A bundle of cables and hoses rises from a robot's column to its lifting boom in a flexible conduit, 29 mm across. The conduit's upper end needs a fixed hold on the boom's arm.

- The arm is a rectangular tube, 101.6 wide. Its top is flat to 43 mm either side of its centreline.
- The conduit must pass crosswise over the arm, with its axis 32 above the top and its mouth 35 to the right of the centreline.
- A split rubber grommet grips it. The grommet fits a 36 mm hole in 3 mm sheet, and its rim is 44 across.
- The boom travels 300 mm up and down, so the conduit bends and tugs at this point every time.
- Outdoors, with spray and washing.
- 12 a year.

The grommet decides most of this: a 36 mm hole in sheet 3.04 mm thick. So the bracket is one upright plate, laser-cut from 304 and welded by its foot to the arm's flat top.

The conduit tugs as the boom travels, and the plate's weakest place is the weld. I make the foot the widest part, 72 mm along the arm, and let the plate taper to 56 mm at the level of its top corners. The foot stays on the flat of the tube, clear of its rounded corner.

Round the hole at least 10 mm of metal is left at the top and the sides, which also backs the grommet's 44 mm rim. Below the hole there are 14 mm to the arm, so the weld's heat stays away from the edge that the rubber sits on. The upper corners have a 20 mm radius, because the conduit may swing against them.

CAD program (OpenSCAD, mm):

```openscad
/*
Conduit bracket.

Drawn lying flat: x is up from the arm, y runs along the arm, z is to the right.
The origin is the hole's centre on the plate's right face, 32 above the arm's top and 35 to the right of its centreline.
*/

$fn = 96;
eps = 0.01;

T_FRAME = 3.04;
TRUNK_HOLE = 36;
TRUNK_RISE = 32;

CORNER_R = 20;

// The plate's outline, with round corners at the top and sharp ones at the arm.
module outline() {
    hull() {
        offset(r = CORNER_R) offset(delta = -CORNER_R)
            polygon([[-TRUNK_RISE, -36], [28, -28], [28, 28], [-TRUNK_RISE, 36]]);
        polygon([[-TRUNK_RISE, -36], [0, 0], [-TRUNK_RISE, 36]]);
    }
}

module bracket() {
    difference() {
        translate([0, 0, -T_FRAME])
            linear_extrude(T_FRAME)
                outline();
        translate([0, 0, -T_FRAME - eps])
            cylinder(d = TRUNK_HOLE, h = T_FRAME + 2 * eps);
    }
}

bracket();
```
